A floor robot tips back when its rear water tank is full. Ballast goes into two mirrored gaps in its nose, five equal pieces stacked in each.

Datum: the axis of the screw post in the gap; x forward, y outboard.

- The post is 6.4 mm thick at most. A second post, 6.5 mm thick, passes through the stack at x -14, y 11.
- Neighbours to clear: pillars 10 mm thick at (-2, -16) and (-31, 28), and the nose wall, whose inside has radius 145.8 about (-125, -47).
- The stack rests on ribs. The screw post ends 19.5 mm above them, and a washer on it must clamp the stack. Nothing may stand higher than 21 mm under the washer.
- At least 165 g in each gap.
- One shape must serve both sides.
- Damp air near water; no load but its own weight and knocks.
- 500,000 pieces a year.

Mass in a small gap calls for steel, and half a million flat pieces a year call for a stamping die. Five plates of 4 mm make 20 mm, which stands 0.5 mm above the post, so the washer clamps steel and not plastic. That is only 0.1 mm a plate: ordinary hot-rolled sheet can be 0.2 mm thin, and five such plates, 19 mm in all, would rattle under a washer that sits on the post. The strip must therefore be ordered rolled to 4 ± 0.08 mm, which keeps the stack between 19.6 and 20.4 mm.

The outline is a five-sided figure that fills the gap: 38.5 mm long, 40 mm wide, with its front corners cut back to follow the nose wall at a distance of 1 to 2 mm. Less its two holes, its area is about 1,160 mm², so a plate weighs 1,160 × 4 × 0.00785 = 36 g and a stack 182 g.

Both holes are 7 mm, which clears the posts and is well above the sheet's thickness, so the punches last. Corners have a radius of 2 mm. A flat plate has no hand; turned over, it fits the other side. Mild steel S235 is enough, zinc-plated against the damp.

The part in CadQuery (millimetres):

```python
"""Weight plate. The origin is the centre of the nose wall's arc; the screw post, the brief's datum, is at (125, 47)."""

import cadquery as cq

WEIGHT_OUTLINE = [(101, 37), (139.5, 37), (133, 57), (122, 77), (101, 77)]
WEIGHT_T = 4
WEIGHT_POST = (125, 47)
WEIGHT_HOLE = 7
BOARD_SCREWS = [(46, -58), (111, -58), (111, 58), (68, 3)]

WEIGHT_HOLES = [WEIGHT_POST, BOARD_SCREWS[2]]


def make_weight_plate():
    return (
        cq.Workplane("XY")
        .polyline(WEIGHT_OUTLINE)
        .close()
        .extrude(WEIGHT_T)
        .edges("|Z")
        .fillet(WEIGHT_T / 2)
        .faces(">Z")
        .workplane(origin=(0, 0, 0))
        .pushPoints(WEIGHT_HOLES)
        .hole(WEIGHT_HOLE)
    )


result = make_weight_plate()
```
